A servo motor turns a robot's turret through one pair of spur gears, and you have the small one. Datum is the motor's flange face.

The shaft is 34.98 mm across and ends 58 mm from the datum. Its key is 10 by 8 mm, 35 long, starting 3 mm from the shaft's end. The wheel has 68 teeth of module 3, stands 132 mm off the shaft's axis, and its teeth lie 30 to 58 mm from the datum. Between the teeth and the motor there is a round room of 114 mm, up to 3 mm from the datum.

The motor gives 35 N m all day and 87 N m at starts and stops, in both directions, and turns at up to 2,600 rpm. The pair runs in grease. Nothing may be hammered onto the shaft, since the encoder sits on it. The pinion must not creep along the shaft. We need 150 a year.

The centre distance leaves 20 teeth: 3 × (20 + 68) / 2 = 132 mm. The teeth are 28 mm wide to match the wheel. At 87 N m the tooth force is 87 / 0.030 = 2,900 N, which bends the root by about 110 MPa. That is modest for case-hardened 16MnCr5, and the hard flanks stand the constant reversing.

The keyway lies under a tooth, and 4.9 mm of steel is left between its corners and the root circle.

A bore of 35 mm slides onto the shaft by hand, so something else must hold the pinion endways. I add a hub on the motor's side, 50 mm across and 18 long, with an M6 thread for a set screw at 90° to the key. It stands in the free room, 9 mm short of its end, and also lets the whole key bear.

The blank is turned and broached, the teeth are hobbed, and the bore is ground after hardening.

The model, in build123d:

```python
"""Swing pinion. z = 0 is the end of the teeth at the shaft's end, 58 mm from the motor's flange face; z runs toward the motor."""

import math
from functools import cache
from typing import NamedTuple
from build123d import *

LEAD_IN = 0.5  # chamfer on turned ends
BACKLASH = 0.2
PITCH = {3: 0.5, 4: 0.7, 5: 0.8, 6: 1, 8: 1.25, 10: 1.5, 12: 1.75, 16: 2, 20: 2.5, 24: 3}
TAP_DRILL = {3: 2.5, 4: 3.3, 5: 4.2, 6: 5, 8: 6.8, 10: 8.5, 12: 10.2, 16: 14, 20: 17.5, 24: 21}
CLEARANCE = {3: 3.4, 4: 4.5, 5: 5.5, 6: 6.6, 8: 9, 10: 11, 12: 13.5, 16: 17.5, 20: 22}
KEY_PLAY = 0.04
SET_SCREW = (6, 8)  # ISO 4026
SIDES = (1, -1)  # +x first
UP_FROM = (Align.CENTER, Align.CENTER, Align.MIN)
DOWN_FROM = (Align.CENTER, Align.CENTER, Align.MAX)


def polar(radius, angle):
    return radius * math.cos(math.radians(angle)), radius * math.sin(math.radians(angle))


def ring(radius, count, start=0):
    return [polar(radius, start + 360 * k / count) for k in range(count)]


def seat(at, out, x_dir):
    """A frame on a face: z points out of the metal."""
    return Location(Plane(at, x_dir=x_dir, z_dir=out))


def aft(y, z=0, x=0):
    return seat((x, y, z), (0, 1, 0), (-1, 0, 0))


def under(z, x=0, y=0):
    return seat((x, y, z), (0, 0, -1), (1, 0, 0))


class Holes(NamedTuple):
    """Like holes, each from its frame into the metal. kind: plain (through), blind, reamed, tapped (blind), tapped through or tapped fine (through)."""
    places: list
    d: float
    depth: float
    kind: str = "plain"


def holes(seats, spots, d, depth, kind="plain"):
    return Holes([place * Pos(*spot) for place in seats for spot in spots], d, depth, kind)


class Bolts(NamedTuple):
    """A pattern of screws on a joint face: the clamped piece lies above it, the thread below."""
    spots: list
    size: int
    length: int
    grip: float

    def heads(self, *seats):
        return [place * Pos(*spot, self.grip) for place in seats or [Pos()] for spot in self.spots]

    def clear(self, *seats, depth=None):
        return Holes(self.heads(*seats), CLEARANCE[self.size], depth or self.grip)

    def tapped(self, *seats, through=None):
        depth = math.ceil(self.length - self.grip + 2 * PITCH[self.size])
        return holes(seats or [Pos()], self.spots, self.size, through or depth, "tapped through" if through else "tapped")


class Key(NamedTuple):
    """DIN 6885 A"""
    width: float
    height: float
    sunk: float  # in the shaft
    way: float  # in the hub
    length: float


class Motor(NamedTuple):
    frame: float
    flange: float
    stack: float  # where stator, brake and encoder end, from the flange
    brake: float
    end: float
    spigot: float
    shaft: float
    reach: float
    key: Key
    bolts: Bolts


MAIN_MOTOR = Motor(180, 20, 150, 200, 245, 114.3, 35, 58, Key(10, 8, 5, 3.3, 35), Bolts(ring(100, 4, 45), 12, 35, 20))  # 180 frame
SWING_MODULE = 3
SWING_PINION = 20
SWING_GEAR_W = 28
SWING_HUB = (50, 18)


def spun(profile, place=Pos()):
    """A profile (radius, z) revolved about the z of a frame."""
    with BuildPart() as part:
        with BuildSketch(Plane.XZ):
            Polygon(*profile, align=None)
        revolve(axis=Axis.Z)
    return part.part.moved(place)


def bore(places, d, depth):
    with Locations(*places):
        Cylinder(d / 2, depth, align=DOWN_FROM, mode=Mode.SUBTRACT)


class Seat(NamedTuple):
    """A round face or bore that is machined into a piece, from low to high along the z of its frames."""
    name: str
    places: list
    d: float
    low: float
    high: float
    inner: float = 0
    mouth: tuple = (LEAD_IN, LEAD_IN)  # a bore's lead-in: across, along
    spigot: float = 0  # the height of the spigot that stays standing inside a face
    in_line: bool = False  # a bore that is roughed first, and taken to size in one holding with the others on its axis

    def room(self, place):
        r, inner, (across, along) = self.d / 2, self.inner / 2, self.mouth
        rim = [(r, self.high)] if self.high else [(r, -along), (r + across, 0)]
        middle = [(inner - across, self.high), (inner - across, self.spigot), (inner, self.spigot - along)] if self.spigot else [(inner, self.high)]
        return spun([(inner, self.low), (r, self.low), *rim, *middle], place)


def bored(name, places, d, depth, **more):
    return Seat(name, places, d, -depth, 0, **more)


def machine(*seats):
    for each_seat in seats:
        add([each_seat.room(place) for place in each_seat.places], mode=Mode.SUBTRACT)


def drill(*patterns):
    for pattern in patterns:
        if pattern.kind == "tapped":
            bore(pattern.places, TAP_DRILL[pattern.d], pattern.depth + 2 * PITCH[pattern.d])
        bore(pattern.places, pattern.d, pattern.depth)


def keyway(d, start, end, key):
    with Locations((0, 0, start)):
        Box(d / 2 + key.way, key.width + KEY_PLAY, end - start, align=(Align.MIN, Align.CENTER, Align.MIN), mode=Mode.SUBTRACT)


def tooth_half(module, teeth, radius):
    """Half the angle that an involute tooth of 20 degrees spans at a radius."""
    pitch = module * teeth / 2
    roll = [math.acos(min(1, pitch * math.cos(math.radians(20)) / r)) for r in (pitch, radius)]
    return math.degrees((math.pi * module / 2 - BACKLASH) / 2 / pitch + math.tan(roll[0]) - roll[0] - math.tan(roll[1]) + roll[1])


@cache
def gear(module, teeth):
    """The outline of a spur gear, one tooth on +x."""
    pitch = module * teeth / 2
    root, tip, step = pitch - 1.25 * module, pitch + module, 360 / teeth
    face = [(r, tooth_half(module, teeth, r)) for r in (pitch + k * module for k in (5 / teeth - 0.95, -0.4, 0, 0.5, 1))]
    foot = (root, face[0][1] + math.degrees((0.25 + 2.5 / teeth) * module / root))
    with BuildLine() as tooth:
        for way in SIDES:
            side = Spline([polar(r, way * a) for r, a in face])
            TangentArc(side @ 0, polar(root, way * foot[1]), tangent=-(side % 0))
        RadiusArc(polar(tip, -face[-1][1]), polar(tip, face[-1][1]), -tip)
        RadiusArc(polar(root, foot[1]), polar(root, step - foot[1]), -root)
    outline = Face(Wire([edge.rotate(Axis.Z, step * k) for k in range(teeth) for edge in tooth.edges()]))
    return outline if outline.normal_at().Z > 0 else -outline


def hub_thread(d, width, hub):
    """For the set screw that keeps a pinion on its motor's shaft."""
    return holes([aft(hub[0] / 2, width + hub[1] / 2)], [(0, 0)], SET_SCREW[0], (hub[0] - d) / 2 + 1, "tapped through")


SWING_PINION_THREAD = hub_thread(MAIN_MOTOR.shaft, SWING_GEAR_W, SWING_HUB)


def along(frames, z):
    return [frame * Pos(0, 0, z) for frame in frames]


module = SWING_MODULE
teeth = SWING_PINION
width = SWING_GEAR_W
d = MAIN_MOTOR.shaft
key = MAIN_MOTOR.key
hubs = [SWING_HUB]
threads = [SWING_PINION_THREAD]

top = width + (hubs[-1][1] if hubs else 0)
with BuildPart() as part:
    extrude(gear(module, teeth), width)
    for across, height in hubs:
        Cylinder(across / 2, width + height, align=UP_FROM)
    machine(bored("bore", [Pos(0, 0, top), under(0)], d, top))
    keyway(d, 0, top, key)
    drill(*threads)

result = part.part
```
